A robot's elbow is driven by a motor through a toothed belt. Design the pulley on the motor's shaft.

Datum: the motor's mounting face, distances outward.
- The shaft is 8 mm across and ends at 12 mm, with a flat 0.5 mm deep.
- The belt is S3M, 3 mm pitch and 6 mm wide, and runs from 5.7 to 11.7 mm. The driven pulley has 33 teeth and a rim on the outer side only.
- Behind the driven pulley is an 80:1 reducer. The elbow must reach 386°/s with the motor at 5,700 rpm or less.
- The motor's pilot ends at 1.5 mm. Round it lies the motor's plate, 2.5 mm thick with a 24.4 mm hole. Screw heads on a 34 mm circle, 5.7 mm across, reach 4.15 mm.
- Peak torque is 0.83 N m, in both directions.
- 1,500 a year.

The elbow's speed fixes the tooth count. At 386°/s the driven pulley turns at 386 / 6 × 80 = 5,150 rpm, so the ratio may be at most 1.107. With 33 teeth driven, 30 is the smallest that serves, at 1.1. On its 14.3 mm pitch radius the belt pulls 58 N at peak.

The teeth are 6.6 mm wide, which leaves the belt 0.3 mm each side. Only the motor side has a rim, since the other pulley guards the opposite edge. A belt can then be slipped on from outside.

A hub 2.6 mm high lifts the rim 0.45 mm over the motor's screw heads. That is too low for a set screw, so two M3 threads lie among the teeth, square to each other. One screw bears on the shaft's flat, and both end more than 1 mm below the tooth roots.

I turn it from 6061 bar and then cut the teeth. The rim stands 2.45 mm above the tooth roots, right at their end, and would stop a hob. So a 2 mm end mill, parallel to the shaft, cuts them from the open outer end. The grooves are 2 mm wide with round roots, and 6.6 mm long, so it reaches 3.3 times its diameter, which is no trouble in aluminium. At 10 mm long it adds little inertia.

The model, in CadQuery:

```python
"""Motor pulley of J3, the elbow. Its inner end is at z = 0, 2 mm out from the motor's mounting face, and z points outward."""

import math
import cadquery as cq

BELT_PITCH = 3
PITCH_LINE = 0.38
GROOVE_W = 2
GROOVE_DEPTH = 1.15
RIM_T = 0.8
RIM_H = 1.3

teeth, width, hub_d, hub, bore, screw = 30, 6.6, 19, 2.6, 8, 3
bore_chamfer = 0.3

tip = teeth * BELT_PITCH / (2 * math.pi) - PITCH_LINE
rim = tip + RIM_H
low = hub + RIM_T
top = low + width
root = tip - GROOVE_DEPTH + GROOVE_W / 2

pulley = (
    cq.Workplane("XZ")
    .polyline([
        (bore / 2 + bore_chamfer, 0),
        (hub_d / 2, 0),
        (hub_d / 2, hub),
        (rim, hub),
        (rim, low),
        (tip, low),
        (tip, top),
        (bore / 2 + bore_chamfer, top),
        (bore / 2, top - bore_chamfer),
        (bore / 2, bore_chamfer),
    ])
    .close()
    .revolve(360, (0, 0), (0, 1))
)

grooves = (
    cq.Workplane("XY", origin=(0, 0, low))
    .polarArray(root + 1, 0, 360, teeth)
    .slot2D(2 + GROOVE_W, GROOVE_W)
    .extrude(width)
)

# Set screws through the toothed rim into the bore, from +x and +y
level = (low + top) / 2
screw_x = cq.Workplane("YZ", origin=(0, 0, level)).circle(screw / 2).extrude(tip + 1)
screw_y = cq.Workplane("XZ", origin=(0, 0, level)).circle(screw / 2).extrude(-(tip + 1))

result = pulley.cut(grooves).cut(screw_x).cut(screw_y)
```
